We need the body of a small tracked robot, 1,000 a year, indoor use, no welding. It carries 2 kg on top and holds everything else.

Datum: x from the centre plane, y forward, z up from the floor.
- Road wheels, each side: M4 axles at y 26, 63.5, 101 and 138.5, z 21. Idler: M4 at y 186.5, z 51.5, adjustable 3 mm either way along y. Axle spacers, 12 mm across, seat at x = 49.
- Wheel loads act at x = 76: 15 N up on a road wheel, 32 N along y on an idler.
- Two gear motors, 33 mm across and 40 long, at y 4.5, z 51. Bush 8 mm at y -0.8, z 49.6; M3 holes at (1.1, 63.6) and (7.9, 38.4). Shafts, 4 mm and 15 long, must reach x = 61.
- Tracks start at x = 56. Keep 10 mm off the floor and below z = 80.
- On top: servo 40 x 20 (screws 49 x 9.5), micro servo 23 x 12, board holes 58 x 49.

Everything hangs from two upright faces and a flat top, so one blank with two folds does the job without joints to square up. I laser-cut it from 2.5 mm 5052-H32, which takes a 2.5 mm inside radius. The upper motor hole in each wall ends 2.8 mm from the start of the fold, and the deck holes at x 39 either side, y 80, end 3.4 mm from it; this sheet wants about 5 mm, so folding would pull them out of round if they were cut to size. These four are therefore cut at 2.5 mm in the blank and drilled to 3.2 mm after folding; the model is the finished frame and has them at 3.2 mm.

The overhung wheels decide the thickness: 15 N at 27 mm from the wall is 0.41 N m, which tilts a 16.5 x 47 mm strip of wall by about 0.7 degrees. At 1.5 mm the tilt would be 4.6 times that.

Each wall reaches down to its road axles in four legs, with arches between, and stops 12 mm above the floor. The idler hole is a slot with 6 mm of travel. A 4.4 mm slot below each bush hole lets a motor's shaft in from underneath, since the second motor can't pass between the walls otherwise. The deck, at 73 mm, has both servo openings, cross slots for the board and a wide opening over the motors for their leads.

The part in build123d (millimetres):

```python
"""Frame."""

import cmath
import math
from build123d import *

SHEET = 2.5
FOLD_R = 2.5
FRAME_HALF = 49
DECK_TOP = 73
FOLD_END, NOSE_Y = 179, 196
DECK_HALF = FRAME_HALF - SHEET - FOLD_R
WALL_TOP = DECK_TOP - SHEET - FOLD_R
WALL_IN = FRAME_HALF - SHEET
M3_CLEAR, M4_CLEAR = 3.2, 4.2  # finished; the upper motor holes and the deck holes at x 39, y 80 are cut at 2.5 in the blank and drilled after folding
FOLD_SLOTS = [(27.5, 57), (90.5, 149)]
SLOT_IN_DECK, SLOT_IN_WALL = 1.3, 0.6
DECK_EDGE = [(0, -4), (14, -4), (16, -7), (41, -7), (41.5, -2), (43, 0), (DECK_HALF, 0), (DECK_HALF, FOLD_END), (42.5, NOSE_Y), (15.5, NOSE_Y), (14, 191), (0, 191)]
CABLE_OPENING = [(0, 9), (16, 9), (18, 5), (29.5, 5), (32, 7.5), (32, 19.5), (30.5, 21), (15, 21), (8.5, 15.5), (0, 15.5)]
CROSS_SLOT = [(0, 117), (12, 117), (13.5, 119), (13.5, 123.5), (11, 127.5), (0, 127.5)]
SIDE_WINDOW = [(23, 40), (27.5, 40), (33.5, 44.5), (33.5, 62), (23, 62)]
SMALL_WINDOW, SMALL_WINDOWS = (12.5, 8.5), [(22, 96), (22, 152)]
WINDOW_R = 1.2
SERVO_Y, SERVO_OPENING, SERVO_NOTCH, SERVO_HOLES = 50.5, (21, 42), (52.5, 3), (9.5, 49)  # standard hobby servo, 40 x 20
MICRO_Y, MICRO_OPENING, MICRO_NOTCH = 149.5, (13, 23.5), (33, 2.5)  # micro servo, 23 x 12
BOARD_Y, BOARD_PITCH = 75, 58  # Raspberry Pi holes, 58 x 49
SLOT_L = 11
CROSS_SLOTS = [(26, -2.8), (28.5, BOARD_Y), (28.5, BOARD_Y + BOARD_PITCH), (16, 167.5)]
LENGTH_SLOT, LENGTH_SLOT_L = (31.5, 111.5), 13
M3_HOLES = [(36.5, -3), (SERVO_HOLES[0] / 2, 0), (25, 27), (25, 35), (39, 80), (20.5, 87), (20.5, 111.5), (25, 125), (25, 141), (6.5, 178)]
M4_HOLES = [(0, 84), (12, 104.5)]
TAB_HOLES_AT, TAB_HOLE_PITCH = (30, 191.5), 8
KNUCKLE_R = 1.8
CLEAT_H = 4.2
WHEEL_D = 30
WHEEL_Y, WHEEL_PITCH, ROAD_WHEELS = 26, 37.5, 4
PIN_LINE = CLEAT_H
WHEEL_Z = PIN_LINE + KNUCKLE_R + WHEEL_D / 2
IDLER = (186.5, 51.5)  # as set in its slot, 1 mm back from taut, with the slack that the links need to pass flat under the end wheels
IDLER_TRAVEL = 6  # slot that takes up the track's slack
ROAD_AXLES = [(WHEEL_Y + k * WHEEL_PITCH, WHEEL_Z) for k in range(ROAD_WHEELS)]
MOTOR_AT, MOTOR_TILT = (4.5, 51), -15
MOTOR_D = 33
SHAFT_OFFSET = 5.5
BUSH_D = 8
MOTOR_SCREWS = 26
WALL_TAIL = [(0, WALL_TOP), (-9, 58), (-11, 51), (-11, 39), (-7, 36), (10, 32)]
SHAFT_SLOT = 4.4  # lets the second motor's shaft in from below
WALL_NOSE = [(FOLD_END, WALL_TOP), (NOSE_Y, 57), (NOSE_Y, 46)]
LEG_HALF, LEG_FOOT, ARCH_HALF, ARCH_TOP = 9, 4, 3, 34
WALL_WINDOW, WALL_WINDOW_Z = (21, 14), 47


def swing(radius, degrees):
    return cmath.rect(radius, math.radians(degrees))


def xy(point):
    return point.real, point.imag


SPROCKET = xy(complex(*MOTOR_AT) + swing(SHAFT_OFFSET, 180 - MOTOR_TILT))
MOTOR_HOLES = [xy(complex(*MOTOR_AT) + swing(MOTOR_SCREWS / 2, a - MOTOR_TILT)) for a in (90, 270)]


def both(points):
    """A pattern's right half together with its mirror image."""
    return points + [(-x, y) for x, y in points if x]


def whole(half):
    """An outline from its right half, which starts and ends on the centre line."""
    return half[1:-1] + [(-x, y) for x, y in half[-2:0:-1]]


def deck_sketch():
    with BuildSketch() as deck:
        Polygon(*whole(DECK_EDGE), align=None)
        fillet([v for v in deck.vertices() if abs(v.X) < DECK_HALF - 0.1], WINDOW_R)
        with BuildSketch(mode=Mode.SUBTRACT) as openings:
            Polygon(*whole(CABLE_OPENING), align=None)
            Polygon(*whole(CROSS_SLOT), align=None)
            Polygon(*SIDE_WINDOW, align=None)
            Polygon(*[(-x, y) for x, y in SIDE_WINDOW[::-1]], align=None)
            with Locations(*both(SMALL_WINDOWS)):
                Rectangle(*SMALL_WINDOW)
            for y, opening in ((SERVO_Y, SERVO_OPENING), (MICRO_Y, MICRO_OPENING)):
                with Locations((0, y)):
                    Rectangle(*opening)
            fillet(openings.vertices(), WINDOW_R)
            with Locations((0, SERVO_Y)):
                SlotOverall(*SERVO_NOTCH, rotation=90)
                with GridLocations(*SERVO_HOLES, 2, 2):
                    Circle(M3_CLEAR / 2)
            with Locations((0, MICRO_Y)):
                SlotOverall(*MICRO_NOTCH, rotation=90)
            with Locations(*both(CROSS_SLOTS)):
                SlotOverall(SLOT_L, M3_CLEAR)
            with Locations(*both([LENGTH_SLOT])):
                SlotOverall(LENGTH_SLOT_L, M3_CLEAR, rotation=90)
            with Locations(*both(M3_HOLES)):
                Circle(M3_CLEAR / 2)
            with Locations(*both(M4_HOLES)):
                Circle(M4_CLEAR / 2)
            with Locations(*both([TAB_HOLES_AT])), GridLocations(TAB_HOLE_PITCH, 0, 3, 1):
                Circle(M4_CLEAR / 2)
            for start, end in FOLD_SLOTS:
                with Locations(*both([(DECK_HALF, (start + end) / 2)])):
                    RectangleRounded(2 * SLOT_IN_DECK, end - start, WINDOW_R)
    return deck.sketch


def wall_sketch():
    """A side wall in y and z: a leg down to each road wheel, with arches between."""
    lower = []
    for y, z in ROAD_AXLES:
        middle = y + WHEEL_PITCH / 2
        lower += [(y - LEG_HALF, z - LEG_FOOT), (y - LEG_FOOT, z - LEG_HALF), (y + LEG_FOOT, z - LEG_HALF), (y + LEG_HALF, z - LEG_FOOT)]
        lower += [(middle - ARCH_HALF, ARCH_TOP), (middle + ARCH_HALF, ARCH_TOP)]
    with BuildSketch() as wall:
        Polygon(*WALL_TAIL, *lower[:-2], *WALL_NOSE[::-1], align=None)
        fillet([v for v in wall.vertices() if v.Y < WALL_TOP - 0.1], SHEET)
        for start, end in FOLD_SLOTS:
            with Locations(((start + end) / 2, WALL_TOP)):
                RectangleRounded(end - start, 2 * SLOT_IN_WALL, SLOT_IN_WALL - 0.1, mode=Mode.SUBTRACT)
        with Locations(*[(y + WHEEL_PITCH / 2, WALL_WINDOW_Z) for y, _ in ROAD_AXLES[:-1]]):
            RectangleRounded(*WALL_WINDOW, 2 * SHEET, mode=Mode.SUBTRACT)
        with Locations(*ROAD_AXLES):
            Circle(M4_CLEAR / 2, mode=Mode.SUBTRACT)
        with Locations(IDLER):
            SlotCenterToCenter(IDLER_TRAVEL, M4_CLEAR, mode=Mode.SUBTRACT)
        with Locations(SPROCKET):
            Circle(BUSH_D / 2 + 0.1, mode=Mode.SUBTRACT)
            Rectangle(SHAFT_SLOT, MOTOR_D, align=(Align.CENTER, Align.MAX), mode=Mode.SUBTRACT)
        with Locations(*MOTOR_HOLES):
            Circle(M3_CLEAR / 2, mode=Mode.SUBTRACT)
    return wall.sketch


def fold_spans():
    ends = [0, *(y for slot in FOLD_SLOTS for y in slot), FOLD_END]
    return list(zip(ends[::2], ends[1::2]))


deck, wall = deck_sketch(), wall_sketch()
with BuildPart() as frame:
    extrude(Plane.YZ.offset(WALL_IN) * wall, SHEET, dir=(1, 0, 0))
    for start, end in fold_spans():
        with BuildSketch(Plane.XZ.offset(-end)):
            with Locations((DECK_HALF, WALL_TOP)):
                Circle(FOLD_R + SHEET)
                Circle(FOLD_R, mode=Mode.SUBTRACT)
                Rectangle(FOLD_R + SHEET, FOLD_R + SHEET, align=Align.MIN, mode=Mode.INTERSECT)
        extrude(amount=end - start)
    mirror(about=Plane.YZ)
    extrude(Plane.XY.offset(DECK_TOP - SHEET) * deck, SHEET, dir=(0, 0, 1))

result = frame.part
```
